Inside a pressure hull, four aluminium pillars, Ø12, keep the acetal lid from bowing under water. This part sits on a pillar's upper end, which has an M4 thread in its centre and a 0.4 mm chamfer round its rim, and passes the load to the lid's flat underside. The lid only lies on it and is lifted off for service, so nothing may stand above the contact face. The load is up to 5.5 kN at working depth and 8 kN at the proof test. Acetal under lasting load should stay near 12 MPa. The pillar's length will be cut to suit. It is dry there, at up to about 60 °C. The yearly need is forty.

A bare pillar would press on the lid with 5,500 N over about 86 mm², or 64 MPa, and sink in. The cap widens that to Ø26 of flat face, less the Ø9.6 countersink: 458 mm² and 12 MPa, or 17 MPa for the short proof test.

It is turned from 6061 bar, Ø28 and 8 mm high. A socket 2 mm deep and Ø12.1 centres it on the pillar. The 6 mm above the socket lets the load fan out at about 45°, from Ø12 to Ø24, so nearly the whole face works.

A countersunk M4 screw holds it and stays below the face. The upper rim has a 1 mm chamfer, so that no sharp edge cuts into the plastic, and the lower one has 3 mm.

CAD program (CadQuery, mm):

```python
"""Pillar cap. Spreads a pillar's load on the acetal, to 12 MPa"""

import cadquery as cq

CLEAR = {2: 2.4, 2.5: 2.9, 3: 3.4, 4: 4.5, 5: 5.5, 10: 10.2}
PILLAR_D = 12
CAP_D = 28
CAP_T = 8
CAP_SOCKET = 2
CAP_SOCKET_D = PILLAR_D + 0.1
CAP_SINK_D = 9.6

result = (
    cq.Workplane("XY")
    .circle(CAP_D / 2)
    .extrude(CAP_T)
    .faces("<Z").edges().chamfer(3)
    .faces(">Z").edges().chamfer(1)
    .faces(">Z").workplane().cskHole(CLEAR[4], CAP_SINK_D, 90)
    .faces("<Z").workplane().hole(CAP_SOCKET_D, CAP_SOCKET)
    .faces("<Z").edges(cq.selectors.RadiusNthSelector(0)).chamfer(0.3)
)
```
